In an air gripper each jaw is a moving cylinder over a fixed piston. Needed: 1,200 a year. X from gripper centre (jaw closed), Y from mid-width, Z from base; mm.
- Closes on a face at X 6; moves 24 outward.
- Guide: lips Z 16.49 to 20.01, gap 9.975, slot 13.375 wide below; play 0.04. End plate at X 60, up to Z 16.
- Piston: bore 16, axis Z 29.2, reaching X 48; 8 bar.
- Gland from inner end: collar 17.8, X 10 to 11; two 2 × 20 spring pins across, X 8.96, Z 23.2 and 35.2.
- Rack under Z 13: M2.5 at X 18, dowels 2.5 at X 11.5 and 24.5, Y −1.5. Another rack passes beyond Y 3.65.
- Fingers: two M3, 10 apart; outer seats 5 × 2 for 5 × 4 sleeves; 322 N at Z 72.
- Switch flag: M2.5, front, X 41.8, Z 37.8.
- Cover to X 37: inside 22.4 wide, Z 40.2. Width under 24.

Guide, cylinder and finger seat are one piece, so nothing has to be aligned between them. It is milled from 7075-T6 plate and hard anodised, and the bore is honed for the seal.

The bore runs to X 48.5, 0.5 mm past the piston, behind a 1.5 mm end wall. The 21.5 mm wide body leaves 2.75 mm beside it. The gland's seat is opened to 18 mm, so seals going in never touch the pin holes.

The grooves are cut 3.59 mm high and finish at 3.565 mm, 0.04 mm over the lips. The ears end at X 35, so at full stroke they stay 1 mm inside the end plate while the neck passes over it. A 0.3 mm relief under the foot clears the other rack.

The tip is 18 × 9.5 mm. Across the finger holes and sleeve seats, 322 N × 25 mm over a section modulus of 146 mm³ gives 55 MPa.

The model, in build123d:

```python
"""Jaw."""

import math
from build123d import *

EDGE = 0.3
SEAL_LEAD = 30  # degrees, on the lead-ins that a seal passes
PLAY = 0.04
PIN_PRESS = 0.02
COAT = 0.025  # hard anodising; half of it grows outward, so a bore or slot closes by this much
TWO_COAT_PLAY = PLAY + 2 * COAT
DRILL_POINT = 140
M2, M2_5, M3, M4, M5 = 2, 2.5, 3, 4, 5
PITCH = {M2: 0.4, M2_5: 0.45, M3: 0.5, M4: 0.7, M5: 0.5}  # ISO metric threads; only M5 is fine
TAP_RUN_OUT = 1.6  # pitches of core hole under a thread
REAM_STOCK, REAM_RUN_OUT = 0.2, 0.7
HOUSING_L, HOUSING_W, HOUSING_H = 120, 24, 20
SET_BACK = 0.3  # jaws and cover clear a plate that the housing's side is bolted to
UPPER_W = HOUSING_W - 2 * SET_BACK
NECK_W, LIP_T = 10, 3.5
LIP_Z = HOUSING_H - LIP_T
SLEEVE_D, SLEEVE_DEPTH = 5, 2  # seats for standard 5 x 4 centring sleeves
BLOCK_L = 12
AXIS_Z = 29.2  # of the cylinders
JAW_X0, FINGER_X, JAW_X1 = BLOCK_L / 2, 40.5, 50
EAR_Z, JAW_Z = LIP_Z - TWO_COAT_PLAY / 2, HOUSING_H + TWO_COAT_PLAY / 2  # the grooves that embrace the housing's lips
JAW_NECK_W = NECK_W - TWO_COAT_PLAY
SKIRT_Z, RUNNER_W = 20.5, 18  # only the runners beside the neck bear on the housing
BODY_W, BODY_TOP, BODY_BEVEL, BODY_CORNER_R, BODY_FILLET = 21.5, 39.6, 2, 1, 4
SHOULDER_Z, SHOULDER_R, TIP_W, TIP_Z, TIP_BEVEL = 39.5, 6, 18, 52, 1.1
SHOULDER_RISE = math.sqrt(SHOULDER_R ** 2 - (SHOULDER_R - (UPPER_W - TIP_W) / 2) ** 2)
FINGER_HOLE_Y, FINGER_HOLE_Z = 5, 47  # M3 for the fingers
FLAG_X, FLAG_Z, FLAG_THREAD_L, FLAG_MOUTH = 41.8, 37.8, 4, 3.4  # M2.5 for a switch flag
FOOT_W, FOOT_Z, FOOT_X1, FOOT_LEAD, GUIDE_LEAD = 13.2, 13, 35, 0.6, 0.4
RELIEF_Y, RELIEF_DEPTH = 3, 0.3  # the other jaw's rack passes here
BORE_D, END_WALL = 16, 1.5  # honed
BORE_L = JAW_X1 - END_WALL - JAW_X0
ROD_FLANGE_T = 1.8
ROD_FLANGE_X = BLOCK_L / 2 + ROD_FLANGE_T  # the face that the screw heads bear on
NOSE_GAP = 0.1  # so the jaw, not the gland, takes the closing blow
GLAND_X = ROD_FLANGE_X + NOSE_GAP
NOSE_L = 2.1
COLLAR_L = 1
COLLAR_SEAT_D = 18  # wider than the bore, so no seal touches the pins' holes
COLLAR_SEAT_L = GLAND_X + NOSE_L + COLLAR_L - JAW_X0
SPRING_PIN_D = 2
SPRING_PIN_X = GLAND_X + NOSE_L - PLAY - SPRING_PIN_D / 2
SPRING_PIN_OFFSET = 6
SPRING_PIN_ZS = (AXIS_Z - SPRING_PIN_OFFSET, AXIS_Z + SPRING_PIN_OFFSET)
RACK_HOLE_Y, RACK_SCREW_X, DOWEL_XS = -1.5, 18, (11.5, 24.5)
RACK_THREAD_L = 5.5
DOWEL_D = 2.5
DOWEL_DEPTH = 4.5
SIDES = (1, -1)
HANGING = (Align.CENTER, Align.CENTER, Align.MAX)
UPWARD = (Align.CENTER, Align.MIN)


def point_length(d):
    """Height of a drill's point."""
    return d / 2 / math.tan(math.radians(DRILL_POINT / 2))


def core_depth(size, thread_length):
    """Depth of the core hole for a blind thread."""
    return thread_length + TAP_RUN_OUT * PITCH[size]


def pilot_size(d):
    """The drill that goes before a reamer."""
    return round(d - REAM_STOCK, 1)


def lead_length(angle, edge=EDGE):
    """Length of a lead-in that stands at this angle to its axis."""
    return edge / math.tan(math.radians(angle))


def facing(origin, outward):
    """A place on a face, with z pointing out of the metal."""
    return Plane(origin, z_dir=outward).location


class Drilled(BasePartObject):
    """A drilled hole with its point, and a 90 degree countersink out to mouth."""

    def __init__(self, d, depth, mouth=0, mode=Mode.SUBTRACT):
        with BuildPart() as hole:
            Cylinder(d / 2, depth, align=HANGING)
            with Locations((0, 0, -depth)):
                Cone(0, d / 2, point_length(d), align=HANGING)
            if mouth:
                Cone(d / 2, mouth / 2, (mouth - d) / 2, align=HANGING)
        super().__init__(hole.part, mode=mode)


class Tapped(BasePartObject):
    """A countersunk metric thread with its core hole."""

    def __init__(self, size, length, mouth=0):
        with BuildPart() as hole:
            Drilled(size - PITCH[size], core_depth(size, length), mouth or size + EDGE, mode=Mode.ADD)
            Cylinder(size / 2, length, align=HANGING)
        super().__init__(hole.part, mode=Mode.SUBTRACT)


class Reamed(BasePartObject):
    """A countersunk reamed hole with its pilot hole."""

    def __init__(self, d, length, pilot_depth=0):
        with BuildPart() as hole:
            Drilled(pilot_size(d), pilot_depth or length + REAM_RUN_OUT, d + 2 * EDGE, mode=Mode.ADD)
            Cylinder(d / 2, length, align=HANGING)
        super().__init__(hole.part, mode=Mode.SUBTRACT)


class Seat(BasePartObject):
    """A flat-bottomed bore with a lead-in."""

    def __init__(self, d, depth, lead=45, edge=EDGE):
        with BuildPart() as seat:
            Cylinder(d / 2, depth, align=HANGING)
            Cone(d / 2, d / 2 + edge, lead_length(lead, edge), align=HANGING)
        super().__init__(seat.part, mode=Mode.SUBTRACT)


with BuildPart() as jaw:
    # Cylinder body, blended into the head
    with BuildSketch(Plane.YZ.offset(JAW_X0)) as body:
        Rectangle(BODY_W, BODY_TOP, align=UPWARD)
        chamfer(body.vertices().group_by(Axis.Y)[-1], BODY_BEVEL)
        fillet(body.vertices().filter_by_position(Axis.Y, AXIS_Z, TIP_Z), BODY_CORNER_R)
    extrude(amount=FINGER_X - JAW_X0)
    with BuildSketch(Plane.YZ.offset(FINGER_X)):
        Rectangle(2 * HOUSING_W, TIP_Z, align=UPWARD)
    extrude(amount=JAW_X1 - FINGER_X)
    root = jaw.edges().filter_by_position(Axis.X, FINGER_X - EDGE, FINGER_X + EDGE).filter_by_position(Axis.Z, EDGE, BODY_TOP + EDGE)
    fillet(root.filter_by_position(Axis.Y, -HOUSING_W / 2, HOUSING_W / 2), BODY_FILLET)
    tip_edges = jaw.edges().filter_by(Axis.Y).group_by(Axis.Z)[-1]
    chamfer(tip_edges.sort_by(Axis.X)[-1], TIP_BEVEL)
    # End view: T-foot, runners, shoulders and tip
    with BuildSketch(Plane.YZ):
        with BuildLine():
            neck_y, tip_root = JAW_NECK_W / 2, (TIP_W / 2, SHOULDER_Z + SHOULDER_RISE)
            lower = Polyline((0, FOOT_Z), (FOOT_W / 2, FOOT_Z), (FOOT_W / 2, EAR_Z), (neck_y, EAR_Z), (neck_y, JAW_Z), (RUNNER_W / 2, JAW_Z),
                             (RUNNER_W / 2, SKIRT_Z), (UPPER_W / 2, SKIRT_Z), (UPPER_W / 2, SHOULDER_Z))
            RadiusArc(lower @ 1, tip_root, SHOULDER_R)
            Polyline(tip_root, (TIP_W / 2, TIP_Z), (0, TIP_Z))
            mirror(about=Plane.YZ)
        make_face()
    extrude(amount=JAW_X1, dir=(1, 0, 0), mode=Mode.INTERSECT)
    shoulder_edges = jaw.edges().filter_by_position(Axis.X, FINGER_X - 1, FINGER_X + EDGE / 4).filter_by_position(Axis.Z, SHOULDER_Z, TIP_Z)
    chamfer([edge for edge in shoulder_edges if all(abs(end.Y) > TIP_W / 2 - PLAY for end in edge.vertices())], EDGE)
    outer_edges = jaw.edges().group_by(Axis.X)[-1].filter_by_position(Axis.Z, AXIS_Z, TIP_Z)
    chamfer(outer_edges.filter_by(Axis.Y, reverse=True), EDGE)
    # Lead-in of the guide grooves: ears, neck and runners
    chamfer(jaw.edges().group_by(Axis.X)[0].filter_by_position(Axis.Z, EAR_Z - PLAY, JAW_Z + PLAY), GUIDE_LEAD)
    # The ears have a lead-in and end short of the end plate; the neck passes over it
    with BuildSketch(Plane.XY.offset(FOOT_Z)) as waste:
        Rectangle(HOUSING_L, HOUSING_W)
        with Locations(((JAW_X0 + FOOT_X1) / 2, 0)):
            RectangleRounded(FOOT_X1 - JAW_X0, FOOT_W, FOOT_LEAD, mode=Mode.SUBTRACT)
    extrude(waste.sketch, amount=EAR_Z - FOOT_Z, mode=Mode.SUBTRACT)
    with Locations((0, RELIEF_Y, FOOT_Z)):
        Box(JAW_X1, FOOT_W, RELIEF_DEPTH, align=Align.MIN, mode=Mode.SUBTRACT)
    # Cylinder bore, the gland's seat and the holes of its pins
    with Locations(facing((JAW_X0, 0, AXIS_Z), (-1, 0, 0))):
        Seat(COLLAR_SEAT_D, COLLAR_SEAT_L)
        with Locations((0, 0, -COLLAR_SEAT_L)):
            Seat(BORE_D, BORE_L - COLLAR_SEAT_L, SEAL_LEAD)
    with Locations(*[facing((SPRING_PIN_X, side * BODY_W / 2, z), (0, side, 0)) for side in SIDES for z in SPRING_PIN_ZS]):
        Drilled(SPRING_PIN_D, BODY_W / 2, SPRING_PIN_D + 2 * EDGE)
    # Finger and flag fixings
    with Locations(*[facing((FINGER_X, side * FINGER_HOLE_Y, FINGER_HOLE_Z), (-1, 0, 0)) for side in SIDES]):
        Tapped(M3, JAW_X1 - FINGER_X, M3 + 2 * EDGE)
    with Locations(*[facing((JAW_X1, side * FINGER_HOLE_Y, FINGER_HOLE_Z), (1, 0, 0)) for side in SIDES]):
        Seat(SLEEVE_D, SLEEVE_DEPTH)
    with Locations(facing((FLAG_X, -UPPER_W / 2, FLAG_Z), (0, -1, 0))):
        Tapped(M2_5, FLAG_THREAD_L, FLAG_MOUTH)
    # Rack fixing
    with Locations(facing((RACK_SCREW_X, RACK_HOLE_Y, FOOT_Z), (0, 0, -1))):
        Tapped(M2_5, RACK_THREAD_L)
    with Locations(*[facing((x, RACK_HOLE_Y, FOOT_Z), (0, 0, -1)) for x in DOWEL_XS]):
        Reamed(DOWEL_D - PIN_PRESS, DOWEL_DEPTH)

result = jaw.part
```
